- This fitting closes the right end of a drone's cross beam and carries a folding rotor arm.
- Datum: centre of the beam's end face. a points to the frame's middle, b up (front corner), c outward.
- Cross beam: 50 × 64 mm, 5 mm walls, M6 threads at a ±18, b ±24, each in a 12 mm square boss.
- Side beam: 26 × 62 mm inside. Its end is at a 89, b 35; it rises 17° toward the middle, and its inside starts at c 0. It has screw holes 15 and 47 mm from its end, 23 mm either side of its axis.
- Arm pivot: 10 mm bolt along b at a 51, c 84. Arm and rubbing plates are 64 mm high.
- Lock pin: 8 mm, along b at a −4, c 24. The lock's rod, 6 mm across flats, turns about it; unlocked, it swings 36° forward from the open arm's line and rests on this fitting.
- The arm stops 37° forward of c, and again after swinging 128°.
- Cables, an 18 mm hose grommet and an M5 sensor pass through.
- Load: 410 N lift, 731 mm out from the pivot.
- 60,000 a year, outdoors.

Two beams, a fork, a lock and two stops meet here at odd angles. One die casting in A380 replaces a stack of milled plates, and 60,000 a year pays for the die.

The lift makes 300 N m at the pivot. The fork's cheeks are 69 mm apart between centres, so each takes 4.3 kN. They are milled to 5 mm, which gives 86 MPa of bearing pressure under the bolt. The pivot and lock bores are reamed in line through both sides.

At the cross beam the lift makes about 263 N m. Shared by two pairs of screws 48 mm apart, that is 2.7 kN a screw. Bosses 20 mm tall, joined by hollow ledges, lead this load from the cheeks into the screws without thick lumps of metal.

A ribbed tongue plugs the side beam. The ends of the lock lugs form the open stop, and a post stops the folded arm. Windows in the 6 mm base plate pass cables and hose.

As drawn, the casting's inner corners are sharp, which starts cracks in the die and in the part. Before the die is made, the feet of cheeks, lugs, ribs, bosses and post need 1 mm fillets.

The part in build123d (millimetres):

```python
"""Right seat. X is a, Z is c, and Y points down, against b. It is built as a left seat, with Y up, and mirrored at the end."""

import functools
import math
from build123d import *

DRAFT = 1.5
CLEAR = {3: 3.4, 4: 4.5, 5: 5.5, 6: 6.6}
BEAM_X, BEAM_Z = 285, 95  # cross beams from the middle of the frame
CROSS_W = 50
CROSS_H = 64
CROSS_WALL = 5
PORT_X = 18
PORT_Z = 24
SIDE_L, SIDE_W, SIDE_H, SIDE_WEB, SIDE_FLANGE = 410, 30, 70, 2, 4  # section
SIDE_RAKE = 17  # side beams against the hinge planes
TONGUE_L, TONGUE_PLAY = 60, 0.2  # plug of a hinge seat in a side beam
TONGUE_BOLTS = [(a, b) for a in (15, 47) for b in (-23, 23)]
SWEEP = 37
PIVOT_U, PIVOT_V = 51, 84  # pivot from the end of the cross beam: toward the middle, outward
PIVOT_OFFSET, PIVOT_BORE = 38, 10.05  # pivot beside the tube's axis
SEAT_PLATE, SEAT_RIB, SEAT_BOSS, SEAT_END = 6, 16, 20, 75
FORK_IN, FORK_OUT, FORK_FLOOR, FORK_NOSE = 32, 37, 68, 104  # machined faces of the fork, and the height where they start; its tip, as cast
LOCK_OFFSET, LOCK_ANCHOR = 42, 15  # rod beside the tube's axis; its pin behind the stop face
ROD_SWING = 36
PIN_D = 8
ROD_AF = 6
DETECTOR_AT = (2, 17)
HOSE_PORT, HOSE_HOLE = (56, -14), 18
UP = (Align.CENTER, Align.CENTER, Align.MIN)
DOWN = (Align.CENTER, Align.CENTER, Align.MAX)
CUT = Mode.SUBTRACT
SIDES = (1, -1)


def sin(angle):
    return math.sin(math.radians(angle))


def cos(angle):
    return math.cos(math.radians(angle))


def tan(angle):
    return math.tan(math.radians(angle))


def point(place, *xyz):
    return (place * Pos(*xyz)).position


def facing(at, z, x=None):
    return Plane(at, x_dir=x, z_dir=z).location


TONGUE = Pos(BEAM_X, BEAM_Z) * Rot(0, 0, SIDE_RAKE) * Pos(-SIDE_L / 2, 0)  # in a left seat
ARM_IN_SEAT = Pos(PIVOT_U, 0, PIVOT_V) * facing((0, 0, 0), (0, 1, 0), (-sin(SWEEP), 0, cos(SWEEP))) * Pos(0, -PIVOT_OFFSET, 0)
ANCHOR = Pos(-LOCK_ANCHOR, -LOCK_OFFSET, 0)
PORTS = [(x * PORT_X, z * PORT_Z) for x in SIDES for z in SIDES]


def outline(points, plane=Plane.XY):
    """A closed outline through corners (x, y) or (x, y, radius)."""
    with BuildSketch(plane) as sketch:
        Polygon(*[p[:2] for p in points], align=None)
        for x, y, radius in (p for p in points if len(p) == 3):
            fillet(sketch.vertices().sort_by_distance((x, y, 0))[0], radius)
    return sketch.sketch


def boss(d, height, draft=DRAFT, mode=Mode.ADD):
    """A drafted round, d across where it starts; a negative height points down."""
    Cone(d / 2, d / 2 - abs(height) * tan(draft), abs(height), align=UP, rotation=(180 * (height < 0), 0, 0), mode=mode)


def pad(length, width, radius, height, draft=DRAFT, mode=Mode.ADD):
    """A drafted rectangle with round corners; a negative height points down."""
    with BuildPart(mode=Mode.PRIVATE) as block:
        with BuildSketch():
            RectangleRounded(length, width, radius) if radius else Rectangle(length, width)
        extrude(amount=abs(height), taper=draft)
    add(block.part, rotation=(180 * (height < 0), 0, 0), mode=mode)


def bore(d, depth):
    """A hole down from the face; it starts a little above, for faces that slope."""
    with Locations((0, 0, 1)):
        Cylinder(d / 2, depth + 1, align=DOWN, mode=CUT)


def gate_land(x, width, z=0, y=0, height=2.2):
    """A small flat without draft at the piece's end, where the runner is cut off."""
    with Locations((x - math.copysign(0.5, x), y, z)):
        Box(1, width, height, align=UP)


def at_height(points, z):
    return [Pos(x, y, z) for x, y in points]


def in_seat(place, x, y):
    """A point of the arm's plane in the side view of a seat."""
    at = point(ARM_IN_SEAT * place, x, y, 0)
    return at.X, at.Z


@functools.cache
def hinge_seat_casting():
    edge, half = -CROSS_W / 2, SIDE_H / 2 - SIDE_FLANGE - TONGUE_PLAY
    tongue_h = SIDE_W - 2 * SIDE_WEB - TONGUE_PLAY
    with BuildPart() as seat:
        # the two cheeks of the fork
        for s in SIDES:
            extrude(outline([(s * 30.2, 0), (s * (FORK_OUT + 1.2), 0), (s * (FORK_OUT + 0.2), FORK_NOSE), (s * (FORK_IN - 0.2), FORK_NOSE)], Plane.YZ), 100, both=True)
        extrude(outline([(edge, 0), (SEAT_END, 0), (PIVOT_U + 21, FORK_NOSE, 19), (PIVOT_U - 14, FORK_NOSE, 30), (edge + 1, 38, 12)], Plane.XZ), 50, both=True, mode=Mode.INTERSECT)
        with Locations(((edge + SEAT_END) / 2, 0)):
            pad(SEAT_END - edge, 2 * FORK_IN, 0, SEAT_PLATE, 3)
        gate_land(edge, 40)
        with GridLocations(2 * PORT_X, 2 * PORT_Z + 6, 2, 2):
            pad(13.6, 19, 4, SEAT_BOSS)  # screw bosses, which lead the arm's moment from the cheeks into the cross beam
        with GridLocations(0, 2 * PORT_Z + 10.6, 1, 2):
            pad(2 * PORT_X - 8, 13, 0, SEAT_BOSS)  # hollow ledges between them
            pad(2 * PORT_X - 15, 4.4, 1.5, SEAT_BOSS - 5, 2, CUT)
        with GridLocations(CROSS_W - 4.6, 0, 2, 1):
            pad(3.6, 2 * FORK_IN + 2, 0, SEAT_RIB)  # ribs from cheek to cheek
        with GridLocations(2 * PORT_X, 2 * PORT_Z + 6, 2, 2):
            pad(6.8, 9, 2, SEAT_BOSS - 6, 2, CUT)
        with Locations(PORTS):
            boss(CLEAR[6] + 1, SEAT_BOSS, mode=CUT)
        with GridLocations(0, CROSS_H - 2 * CROSS_WALL - 4.4, 1, 2):
            pad(22, 4, 1, -3, 5)  # pilots in the cross beam
        # lock lugs: their ends are the open stop; the bridge between them stops the rod
        stop = [in_seat(Pos(), 0, -y) for y in (22, 53)]
        with BuildPart():
            for s in SIDES:
                extrude(outline([(s * 4.9, 1), (s * 12, 1), (s * 10.8, 52), (s * 6.1, 52)], Plane.YZ), 30, both=True)
            extrude(outline([(edge + 0.5, 1), (stop[0][0] + 2, 1), *stop], Plane.XZ), 20, both=True, mode=Mode.INTERSECT)
        rest = [in_seat(ANCHOR * Rot(0, 0, -ROD_SWING), x, -ROD_AF / 2) for x in (12, 17)]
        extrude(outline([(rest[1][0] - 0.7, 1), (rest[0][0] + 0.7, 1), *rest], Plane.XZ), 7, both=True)
        # post that stops the folded arm
        with Locations((SEAT_END - 4.5, -14, 0)):
            pad(7, 38, 0, FORK_FLOOR + 0.6, 1.2)
        # tongue for the side beam
        with Locations(TONGUE):
            with Locations((TONGUE_L / 2 - 13, 0)):
                pad(TONGUE_L + 26, 2 * half - 2, 0, 4, 3)
            with Locations((-36, half / 2)):
                pad(24, half - 2, 0, 4, 3)
            with Locations((TONGUE_L / 2 - 25, half - 2.6)):
                pad(TONGUE_L + 50, 5.2, 1.5, tongue_h - 1)
            with Locations((TONGUE_L / 2 - 14, 2.6 - half)):
                pad(TONGUE_L + 28, 5.2, 1.5, tongue_h - 1)
            with Locations((-47, half - 10)):
                pad(5.2, 18, 1.5, tongue_h - 1)
            with Locations(TONGUE_BOLTS):
                boss(10, tongue_h)
        with Locations((13, 0, SEAT_PLATE)):
            pad(15, 33, 4, -SEAT_PLATE, 3, CUT)  # cable window
        with Locations((*HOSE_PORT, SEAT_PLATE)):
            boss(HOSE_HOLE, -SEAT_PLATE, 3, CUT)
    return seat.part


def make_left_seat():
    with BuildPart() as seat:
        add(hinge_seat_casting())
        with Locations((PIVOT_U, 0, FORK_FLOOR)):
            Box(120, 2 * FORK_IN, 50, align=UP, mode=CUT)
            with GridLocations(0, 2 * FORK_OUT + 10, 1, 2):
                Box(120, 10, 50, align=UP, mode=CUT)
        with Locations(ARM_IN_SEAT * Pos(0, PIVOT_OFFSET, FORK_OUT)):
            bore(PIVOT_BORE, 2 * FORK_OUT + 1)
        with Locations(ARM_IN_SEAT * ANCHOR * Pos(0, 0, FORK_OUT + 1)):
            bore(PIN_D, 2 * FORK_OUT + 3)
        with Locations((*DETECTOR_AT, SEAT_PLATE)):
            bore(5, SEAT_PLATE)
        with Locations([TONGUE * at for at in at_height(TONGUE_BOLTS, SIDE_W)]):
            bore(5, SIDE_W)
    return seat.part


with BuildPart() as seat:
    add(make_left_seat())
    mirror(about=Plane.XZ, mode=Mode.REPLACE)

result = seat.part
```
